A toy quadcopter of 20 g needs a propeller that turns anticlockwise seen from above and lifts about 10 g at 24,300 rpm for 0.5 mN·m of torque. It goes on a plain 0.8 mm motor shaft that stands 4.4 mm above the motor's 2.2 mm neck; taking the neck's top as datum, two fixed fingers reach the same height within 3.9 mm of the axis, the body's nearest wall is 25 mm from the axis, and the packing tray leaves 9 mm above. Customers replace it by hand after a crash and must be able to tell it from the clockwise one, and 100,000 are needed a year.

The blades must bend in a crash and the hub must grip a smooth shaft, so I choose PP, injection moulded.

Two blades give a 45 mm disc, 2.5 mm clear of the wall. They are widest, 6.3 mm, between radii 10 and 13 mm, and their pitch falls from 32° at the root to 12° at the tip, because the tip moves faster. The section has 5 % camber and is 0.7 to 0.75 mm thick over most of the length.

At full speed a 0.07 g blade with its centre near 12 mm pulls with about 5.4 N. On roughly 2.3 mm² at the root that is 2.3 MPa; bending by the lift adds about 2 MPa.

The hub is 5 mm high with a bore 4 mm deep, which leaves 0.4 mm above the neck. Three flats round a 0.72 mm circle grip the shaft, yet the propeller can be pulled off; a cone leads the shaft in. A raised triangle on both blades marks the hand.

CAD program (CadQuery, mm):

```python
"""Propeller A. z = 0 is the hub's lower end, 0.4 above the top of the motor's neck."""

import math
import cadquery as cq

NECK_L = 0.9
SHAFT_D, SHAFT_OUT = 0.8, 5.3
HUB_GAP = 0.4
HUB_D, HUB_L, HUB_ROUND = 3.2, 5, 0.7
STEM_D, STEM_L = 2.6, 1.2
PROP_BORE, PROP_BORE_L = SHAFT_D + 0.08, SHAFT_OUT - NECK_L - HUB_GAP
PROP_GRIP = SHAFT_D - 0.08  # three crush ribs in the bore grip the 0.8 motor shaft
BLADE_Z = 2.8
BLADE = [(0.9, 2.2, 32, 0.9), (2.5, 2.9, 31, 0.8), (4.5, 4.2, 28, 0.75), (7, 5.5, 25, 0.75), (10, 6.3, 21, 0.75), (13, 6.3, 18, 0.75), (16, 5.7, 16, 0.75),
         (19, 4.7, 14, 0.7), (21, 3.7, 13, 0.7), (22, 2.8, 12, 0.7), (22.45, 1.8, 12, 0.7)]
CAMBER, BLADE_EDGE = 0.05, 0.25  # the camber is a share of the chord
AEROFOIL = [(0, 0, 0), (0.06, 0.28, 0.75), (0.25, 0.88, 1), (0.55, 0.95, 1), (0.85, 0.43, 0.8), (1, 0, 0)]
MARK_R, MARK_D, MARK_H = 4.3, 1.6, 0.15  # the hand's mark, on both blades


def camber_line(width, pitch, hand):
    """y and z of a section's middle line; hand 1 leads with +y, so turns anticlockwise."""
    slope, cosine = math.tan(math.radians(pitch)), math.cos(math.radians(pitch))
    return [(hand * (0.5 - along) * width, BLADE_Z + ((0.5 - along) * slope + bow * CAMBER / cosine ** 2) * width) for along, bow, _ in AEROFOIL]


def blade_section(r, width, pitch, thick, hand):
    """A cambered aerofoil with a round nose and a tapered trailing edge."""
    depths = [BLADE_EDGE + share * (thick / math.cos(math.radians(pitch)) - BLADE_EDGE) for _, _, share in AEROFOIL]
    back, face = ([(y, z + side * depth / 2) for (y, z), depth in zip(camber_line(width, pitch, hand), depths)] for side in (1, -1))
    return (
        cq.Workplane("YZ", origin=(r, 0, 0))
        .spline(back)
        .lineTo(*face[-1])
        .spline(face[-2::-1], includeCurrent=True)
        .close()
        .val()
    )


def hand_mark(hand, size):
    mark = cq.Workplane("XY", origin=(MARK_R, 0, 0))
    if hand > 0:
        return mark.polygon(3, 2 * 0.65 * size)
    return mark.circle(size / 2)


hand = 1

skin = cq.Workplane(obj=cq.Solid.makeLoft([blade_section(*row, hand) for row in BLADE]))
mark = hand_mark(hand, MARK_D).extrude(HUB_L).intersect(skin.translate((0, 0, MARK_H)))
blade = skin.union(mark)

hub = (
    cq.Workplane("XZ")
    .polyline([(0, 0), (STEM_D / 2 - 0.05, 0), (STEM_D / 2, STEM_L), (HUB_D / 2, STEM_L + 0.3), (HUB_D / 2, HUB_L), (0, HUB_L)])
    .close()
    .revolve(360, (0, 0), (0, 1))
    .faces(">Z")
    .edges()
    .fillet(HUB_ROUND)
)

bore = (
    cq.Workplane("XY")
    .circle(PROP_BORE / 2)
    .extrude(PROP_BORE_L)
    .intersect(cq.Workplane("XY").polygon(3, PROP_GRIP / math.cos(math.pi / 3)).extrude(PROP_BORE_L))
)
lead_in = cq.Workplane(obj=cq.Solid.makeCone(PROP_BORE / 2 + 0.15, PROP_GRIP / 2 - 0.05, 0.5))

result = (
    blade
    .union(blade.rotate((0, 0, 0), (0, 0, 1), 180))
    .union(hub)
    .cut(bore)
    .cut(lead_in)
)
```
